This is the front of the operator's screen housing on a hired-out truck. It carries a touch display and three 22 mm push buttons, used with gloves on.

Take the middle of the lower edge as zero. The housing's rim, welded on behind, is 328 wide and 324 high outside, with 30 mm corners. The display's centre is 208 up. Its glass, 191 x 115 with 3 mm corners, stands 2 mm proud of its body and should lie flush in the front; the body behind that is 227 x 127, with screw holes at ±106 across and ±54 in height from the centre. A separate trim frame covers the front from 70 up to 311, out to ±136, and shares those screws.

The buttons' heads are 25 across, their nuts 30 over the corners. The display gives off 8 W into the closed housing. People press hard and lean on it. We need 300 a year.

The face is flat 2 mm DC01, cut by laser to the rim's outline, 328 x 324 with 30 mm corners. Mild sheet of this kind welds cleanly to a thin rim and takes powder coating.

The display's window is 192 x 116, which leaves about 0.4 mm round the glass. Its body is larger than the window and bears on the sheet from behind, so a hard push goes into the display's screws and not into glue. Four 4.5 holes match those screws, which hold the trim frame too.

Below the frame there are 70 mm for the buttons. They sit 26 up, which keeps their nuts 11 mm from the lower edge, clear of the rim. A pitch of 85 leaves 60 mm between heads, enough for a gloved finger. The holes are 22.3, the standard cut-out.

Two 2.5 mm vents at 58 up, just under the frame, let the housing breathe.

CAD program (CadQuery, mm):

```python
"""Screen face."""

import cadquery as cq

PANEL_HOLE = 22.3  # IEC 60947-5-1 cut-out for 22 mm buttons
SCREEN_W = 328
SCREEN_H = 324
SCREEN_R = 30
SCREEN_T = 2
BEZEL_LOW = 70
WINDOW_W = 192
WINDOW_H = 116
WINDOW_V = 208
BUTTON_PITCH = 85
BUTTON_V = 26


def grid(us, vs):
    return [(u, v) for u in us for v in vs]


def pair(value, middle=0):
    """Right, then left."""
    return middle + value, middle - value


SCREEN_HOLES = grid(pair(106), pair(54, WINDOW_V))

screen_window = (
    cq.Workplane("XY", origin=(0, WINDOW_V, 0))
    .box(WINDOW_W, WINDOW_H, 60)
    .edges("|Z")
    .fillet(3)
)

result = (
    cq.Workplane("XY")
    .box(SCREEN_W, SCREEN_H, SCREEN_T, centered=(True, False, False))
    .edges("|Z")
    .fillet(SCREEN_R)
    .cut(screen_window)
    .faces(">Z")
    .workplane(origin=(0, 0, 0))
    .pushPoints(SCREEN_HOLES)
    .hole(4.5)
    .pushPoints(grid((-BUTTON_PITCH, 0, BUTTON_PITCH), [BUTTON_V]))
    .hole(PANEL_HOLE)
    .pushPoints(grid(pair(106), [BEZEL_LOW - 12]))  # vents
    .hole(2.5)
)
```
